A 200 W servo motor turns a robot's forearm through a first gear stage of 1.5:1, and this is the gear on the motor. Its mate has 66 teeth of module 1, 55 mm away between centres, and lies 16 to 24 mm from the motor's flange; the shaft is 14 mm thick with a 5 mm key standing 2 mm proud, ends 28 mm from the flange and has a 3 mm high spigot at its root. The gear must pass through the motor's 50 mm seat, so that motor and gear draw out together, and it runs in grease at up to 4,800 rpm with 1.3 Nm at peak; 12 a year.

Ratio and centres fix 44 teeth of module 1. The tips are then 46 mm across and pass the 50 mm seat with 2 mm all round.

The tooth load is small, 1.3 Nm / 0.022 m = 59 N, but the speed is high. Wear decides the material: 16MnCr5, turned, hobbed and case-hardened at the teeth, with the bore ground afterwards.

The teeth are 13 mm wide against the mate's 8 mm. They stand 15 to 28 mm from the flange, so the mesh stays full if either gear sits a little off. Toward the motor an 11 mm hub, 28 mm across, ends 1 mm clear of the spigot.

An M4 set screw in the hub bears on the key and stops the gear from creeping along the shaft. The hub's diameter leaves 4.7 mm of thread above the keyway. Each tooth is cut 0.06 mm thin for backlash.

The part in build123d (millimetres):

```python
"""Roll pinion. z = 0 is its toothed end, level with the shaft's end 28 from the motor's flange; z runs toward the motor."""

import math
from collections import namedtuple
from build123d import *

def pair(half, middle=0):
    return middle - half, middle + half


Key = namedtuple("Key", "width proud deep")  # how far it stands over its shaft, and the depth of the hub's keyway
KEYS = {8: Key(3, 1.2, 1.4), 10: Key(3, 1.2, 1.4), 14: Key(5, 2, 2.3), 16: Key(5, 2, 2.3), 19: Key(6, 2.5, 2.8)}  # by shaft, DIN 6885
KEYS |= dict.fromkeys((45, 72), KEYS[19])  # two thin sleeves, 45 and 72 across, take the 6 x 6 key as well
LEAD = 0.5
SLIP = 0.02
Servo = namedtuple("Servo", "label side length spigot nose shaft reach pcd screw flange grams")
SERVO_200 = Servo("AC servo motor 200 W 200 V, 24 V brake, absolute encoder", 60, 110, 50, 3, 14, 28, 70, 4, 8, 1300)
Gear = namedtuple("Gear", "module teeth width bore hub hub_length screw")
ROLL_PINION = Gear(1, 44, 13, SERVO_200.shaft, 28, 11, 4)
BACKLASH = 0.06  # modules
ADD, CUT = Mode.ADD, Mode.SUBTRACT
CENTRE = [(0, 0)]


def outline(corners, plane=Plane.XY):
    """A sketch through corners (x, y), or (x, y, radius) where they are rounded."""
    points, legs = [Vector(*c[:2]) for c in corners], []
    for k, corner in enumerate(corners):
        here, radius = points[k], corner[2] if len(corner) > 2 else 0
        back, on = (points[k - 1] - here).normalized(), (points[(k + 1) % len(points)] - here).normalized()
        half = math.acos(max(-1, min(1, back.dot(on)))) / 2
        setback = radius / math.tan(half)
        crown = here + (back + on).normalized() * (radius / math.sin(half) - radius) if radius else None
        legs.append((here + back * setback, crown, here + on * setback))
    with BuildSketch(plane) as sketch:
        with BuildLine():
            for k, (start, crown, end) in enumerate(legs):
                if (start - legs[k - 1][2]).length > 1e-6:
                    Line(legs[k - 1][2], start)
                if crown is not None:
                    ThreePointArc(start, crown, end)
        make_face()
    return sketch.sketch


def box(x0, x1, y0, y1, radius=0):
    return [(x0, y0, radius), (x1, y0, radius), (x1, y1, radius), (x0, y1, radius)]


def prism(corners, start, end, plane=Plane.XY, mode=ADD, taper=0):
    extrude(outline(corners, plane.offset(start)), abs(end - start), dir=plane.z_dir * math.copysign(1, end - start), taper=taper, mode=mode)


def discs(points, d, start, end, plane=Plane.XY, mode=ADD, taper=0):
    with BuildSketch(plane.offset(start)) as sketch:
        with Locations(*points):
            Circle(d / 2)
    extrude(sketch.sketch, abs(end - start), dir=plane.z_dir * math.copysign(1, end - start), taper=taper, mode=mode)


def holes(points, d, start, end, plane=Plane.XY):
    discs(points, d, start, end, plane, CUT)


def turned(profile, plane=Plane.XY, mode=ADD, at=(0, 0)):
    """Revolves corners (radius, height) about the plane's normal."""
    origin = plane.from_local_coords(at)
    revolve(outline(profile, Plane(origin, x_dir=plane.x_dir, z_dir=-plane.y_dir)), Axis(origin, plane.z_dir), mode=mode)


def seat(d, mouth, floor, plane=Plane.XY, at=(0, 0)):
    """A bore with its lead-in."""
    way = math.copysign(LEAD, floor - mouth)
    turned([(0, mouth), (d / 2 + LEAD, mouth), (d / 2, mouth + way), (d / 2, floor), (0, floor)], plane, CUT, at)


def keyway_top(shaft):
    return shaft / 2 + KEYS[shaft].deep


def keyway(shaft, start, end):
    prism(box(0, keyway_top(shaft), *pair(KEYS[shaft].width / 2)), start, end, mode=CUT)


def set_screw_z(gear):
    return gear.width + gear.hub_length / 2


gear = ROLL_PINION

m, z, angle = gear.module, gear.teeth, math.radians(20)
pitch, involute = m * z / 2, lambda a: math.tan(a) - a
base, root, tip = pitch * math.cos(angle), pitch - 1.25 * m, pitch + m
half = lambda r: (math.pi / 2 - BACKLASH) / z + involute(angle) - involute(math.acos(min(1, base / r)))
polar = lambda r, a: (r * math.cos(a), r * math.sin(a))
low, step = max(base, root), 2 * math.pi / z
with BuildPart() as part:
    with BuildSketch():
        with BuildLine() as tooth:
            for way in (-1, 1):
                ThreePointArc(*[polar(r, way * half(r)) for r in (low, (low + tip) / 2, tip)])
                if low > root:
                    Line(polar(root, way * half(low)), polar(low, way * half(low)))
            Line(polar(tip, -half(tip)), polar(tip, half(tip)))
            Line(polar(root, half(low)), polar(root, step - half(low)))
        make_face([edge.rotate(Axis.Z, 360 * k / z) for k in range(z) for edge in tooth.edges()])
    extrude(amount=gear.width)
    discs(CENTRE, gear.hub, gear.width, gear.width + gear.hub_length)
    seat(gear.bore + SLIP, gear.width + gear.hub_length, 0)
    keyway(gear.bore, 0, gear.width + gear.hub_length)
    holes([(0, set_screw_z(gear))], gear.screw, 0, gear.hub, Plane.YZ)

result = part.part
```
